A small motor drives a toy-sized track through four equal spur stages. Three of these double gears a side do the work in between; the motor's pinion and the output gear will copy its two rings of teeth.
1. Overall reduction 72:1, within 2%.
2. Fixed steel pins, 2 mm across, stand 11.75 mm apart in one row.
3. Each gear has 5.3 mm between the bosses at its ends, and sits 2.6 mm further along its pin than the one before.
4. The case wall is 11.5 mm from the row, but ribs inside it come within 9.8 mm of the row, and two screw posts within 9.4 mm of the last double gear's pin.
5. The last mesh carries 4.3 N in work and 13 N at stall, on an output gear 2.2 mm wide. The first gear turns at up to 3,400 rpm.
6. Greased once, for life.
7. 600,000 a year.

Four equal stages of 72:1 need 2.91 each. Teeth of module 0.5 with 12 and 35 give 2.917, so 72.4 in all, and (12 + 35) × 0.5/2 = 11.75 mm between pins.

Twelve teeth at 20 degrees would be undercut, since the limit is 17. A shift of (17 − 12)/17 = 0.29 cures that, so the pinion gets +0.3 and the wheel −0.3, which keeps the centres.

Acetal runs on greased steel without a bush, and both rings mould in one piece. At stall a pinion tooth sees roughly 13/(2.2 × 0.5 × 0.3) = 39 MPa, against a yield of about 65.

The wheel is 2.2 mm wide and the pinion 2.8, so the mesh stays nearly full as the gears float. With the 2.6 mm step, neighbouring wheels pass 0.4 mm apart. The wheel's teeth reach 8.75 + 0.5 × (1 − 0.3) = 9.1 mm from the pin, so they pass the screw posts by 0.3 mm. The total of 5.0 mm leaves 0.3 mm of end play, and the bore is 2.15 mm.

CAD program (FreeCAD, mm):

```python
"""Compound gear."""

import math
import FreeCAD as App
import Part
from FreeCAD import Vector

LEAD = 0.3  # lead-in of the bore
Z = Vector(0, 0, 1)
MODULE = 0.5
PINION_TEETH = 12
GEAR_TEETH = 35
SHIFT = 0.3
BACKLASH = 0.08
GEAR_W = 2.2
PINION_W = 2.8
PIN_D = 2
RUN = 0.15


def bore(mouth, way, d, depth, lead=LEAD):
    """A hole with a lead-in at its mouth."""
    hole = Part.makeCylinder(d / 2, depth, mouth, way)
    return hole.fuse(Part.makeCone(d / 2 + lead, d / 2, lead, mouth, way))


def spur(teeth, shift, turn=0.0):
    """The outline of an involute gear with a pressure angle of 20 degrees; tooth 0 points along x, turned by so many pitches."""
    pressure, pitch = math.radians(20), MODULE * teeth / 2
    base, tip, root = pitch * math.cos(pressure), pitch + MODULE * (1 + shift), pitch - MODULE * (1.25 - shift)
    involute = lambda a: math.tan(a) - a
    half = (MODULE * (math.pi / 2 + 2 * shift * math.tan(pressure)) - BACKLASH / 2) / (2 * pitch) + involute(pressure)
    start = max(base, root + 0.12)
    flank = [(r, half - involute(math.acos(base / r))) for r in (start, (start + tip) / 2, tip)]
    edges = []
    for k in range(teeth):
        def at(r, a):
            angle = a + (k + turn) * 2 * math.pi / teeth
            return Vector(r * math.cos(angle), r * math.sin(angle), 0)

        rise, fall = [at(r, -a) for r, a in flank], [at(r, a) for r, a in flank[::-1]]
        heel = flank[0][1] + 0.06 / root
        gap = [fall[-1], at(root, heel), at(root, 2 * math.pi / teeth - heel), at(start, 2 * math.pi / teeth - flank[0][1])]
        edges += [
            Part.Arc(*rise).toShape(),
            Part.LineSegment(rise[-1], fall[0]).toShape(),
            Part.Arc(*fall).toShape(),
        ]
        edges += [Part.LineSegment(p, q).toShape() for p, q in zip(gap, gap[1:])]
    return Part.Face(Part.Wire(edges))


pinion = spur(PINION_TEETH, SHIFT, 0.5).extrude(Z * PINION_W)
wheel = spur(GEAR_TEETH, -SHIFT).translated(Z * PINION_W).extrude(Z * GEAR_W)
gear = pinion.fuse(wheel).removeSplitter()
gear = gear.cut(bore(Z * (PINION_W + GEAR_W), Vector(0, 0, -1), PIN_D + RUN, PINION_W + GEAR_W))

result = gear
Part.show(result)
```
